Design the cover for the front half of a hotel robot's round base; 3,000 a year, knocked by luggage and wiped down daily. Measured from the floor under the base's centre, it is held by M4 threads at two levels: 22 mm either side and 210 ahead, in a plate whose underside is 32.2 high, and 179.4 either side and 125.6 ahead, in a deck whose top is 226.8 high and which is cut away there beyond 134.6 ahead. A light ring of 248 mm radius begins at 233, but two of its pillars come down to 229.3 over the deck's threads and share their screws; castors sweep a 220 mm radius up to 50 high; the rear cover's wings, up to 245.4 from the middle plane but only 235.4 at 80 high and 221.4 at 30, slide in as far as 20 ahead of centre. Through the front come two sprung charging contacts, 34 by 8, at 115 and 143 high, which also swing sideways, an infrared receiver of 14 by 6 at 87, and a 12 mm ultrasonic transducer at 178, whose two screw ears are 30 apart and seat 234 ahead.

The cover has to clear the castors below and the sliding wings at its sides, yet meet the light ring. I make it a half shell of revolution with a 3 mm wall, widest at 250 mm radius and tucked in toward the floor, from 29 to 233 mm high. That leaves over 2 mm to the castors. PC-ABS takes the knocks, and the volume carries an injection mould.

Everything inside has to leave the core rearward. The four fixing lugs, 2.4 mm thick at the screw, therefore have slots that open to the rear in place of round holes, and taper toward their tips. This also lets the skirt slide on from the front. Two drafted bosses behind the front wall take the ultrasonic sensor's screws. The contact windows are 43 by 10 mm, which leaves a 34 mm contact 4.5 mm on each side to swing.

The part in CadQuery (millimetres):

```python
"""Front skirt."""

import math
import cadquery as cq

WALL = 3
SKIRT_PROFILE = [(219, 10), (226, 30), (240, 80), (249, 150), (250, 195), (248, 230), (246, 250)]  # radius, height
SKIRT_Z = 29
BAND_Z = 233
BAND_SCREW_R, BAND_SCREW_AZIMUTH = 219, 55
SKIRT_SCREW, LUG = (22, 210), 2.5
SONAR_Z, SONAR_D, RECEIVER_Z, SENSOR_EARS = 178, 12, 87, 30
CONTACT_Z = (143, 115)
CONTACT_HEIGHT = 8
CONTACT_WINDOW = 43
SONAR_Y = 234  # the face that a skirt's sonar is screwed to
HEAVY = 4.76
DECK = 3.04
BOTTOM_Z = 37
CASTOR_HEIGHT = 70
POST_LENGTH = 149
CASTOR_PLATE_TOP = CASTOR_HEIGHT + HEAVY
DECK_Z = CASTOR_PLATE_TOP + POST_LENGTH
DECK_TOP = DECK_Z + DECK


def tan(degrees):
    return math.tan(math.radians(degrees))


def polar(radius, azimuth):
    return radius * math.sin(math.radians(azimuth)), -radius * math.cos(math.radians(azimuth))


def pair(x, *rest):
    return [(-x, *rest), (x, *rest)]


def upright_at(y):
    """The plane at y with x and z as its axes; it faces the front."""
    return cq.Workplane("XZ", origin=(0, y, 0))


def spun(profile, inset):
    """The solid of revolution that lies inset inside a profile."""
    points = [(r - inset, z) for r, z in profile]
    return (
        cq.Workplane("YZ")
        .spline(points)
        .lineTo(0, points[-1][1])
        .lineTo(0, points[0][1])
        .close()
        .revolve(360, (0, 0, 0), (0, 1, 0))
    )


def across(points):
    """A side view's polygon (y, z), drawn out over the robot's whole width."""
    return cq.Workplane("YZ").polyline(points).close().extrude(330, both=True)


def slab(y0, y1, z0=0, z1=1000):
    return across([(y0, z0), (y1, z0), (y1, z1), (y0, z1)])


def boss(length, screw):
    """A drafted boss for a thread-forming screw: its seat lies at z = 0, its root above."""
    return cq.Solid.makeCone(screw + 0.2, screw + 0.2 + length * tan(0.75), length)


def pilot(depth, screw):
    return cq.Solid.makeCone(0.4 * screw + 0.01, 0.4 * screw, depth)


def slotted_lug(reach, heel=6, half=8):
    """A lug from z = 0 up, rooted toward +y. Its slot for an M4 screw at the origin opens toward -y, the way the core leaves."""
    root = half + reach * tan(5)
    plan = (
        cq.Sketch()
        .polygon([(-half, -6), (half, -6), (root, reach), (-root, reach), (-half, -6)])
        .vertices("<Y")
        .fillet(3)
        .reset()
        .circle(2.2, mode="s")
        .polygon([(-2.2, 0), (-2.35, -7), (2.35, -7), (2.2, 0), (-2.2, 0)], mode="s")
    )
    drafted = across(
        [(y, (heel - y) * tan(0.6)) for y in (-7, reach)]
        + [(y, LUG + (y - 2) * tan(0.6)) for y in (reach, -7)]
    )
    return cq.Workplane("XY").placeSketch(plan).extrude(2 * LUG, both=True).intersect(drafted)


skirt = spun(SKIRT_PROFILE, 0).cut(spun(SKIRT_PROFILE, WALL))

seats = pair(*polar(BAND_SCREW_R, BAND_SCREW_AZIMUTH), DECK_TOP) + pair(SKIRT_SCREW[0], -SKIRT_SCREW[1], BOTTOM_Z - HEAVY - LUG)
lug = slotted_lug(70).rotate((0, 0, 0), (0, 0, 1), 180)
inside = spun(SKIRT_PROFILE, 1)
for seat in seats:
    skirt = skirt.union(lug.translate(seat).intersect(inside))

skirt = skirt.intersect(slab(-300, 0, SKIRT_Z, BAND_Z))

# The two bosses that the sonar is screwed to, and what is cut away for its screws and its transducer
ears = upright_at(-SONAR_Y).pushPoints(pair(SENSOR_EARS / 2, SONAR_Z))
bosses = ears.eachpoint(lambda at: boss(14, 2.9).moved(at), True)
pilots = ears.eachpoint(lambda at: pilot(12, 2.9).moved(at), True)
transducer = upright_at(-SONAR_Y).center(0, SONAR_Z).circle(SONAR_D / 2 + 0.25).extrude(30)
skirt = skirt.union(bosses).cut(pilots).cut(transducer)

for z in CONTACT_Z:
    window = (
        upright_at(-230)
        .center(0, z)
        .rect(CONTACT_WINDOW, CONTACT_HEIGHT + 2)
        .extrude(30)
        .edges("|Y")
        .fillet(2)
    )
    skirt = skirt.cut(window)
skirt = skirt.cut(upright_at(-230).center(0, RECEIVER_Z).slot2D(15, 7).extrude(30))

result = skirt
```
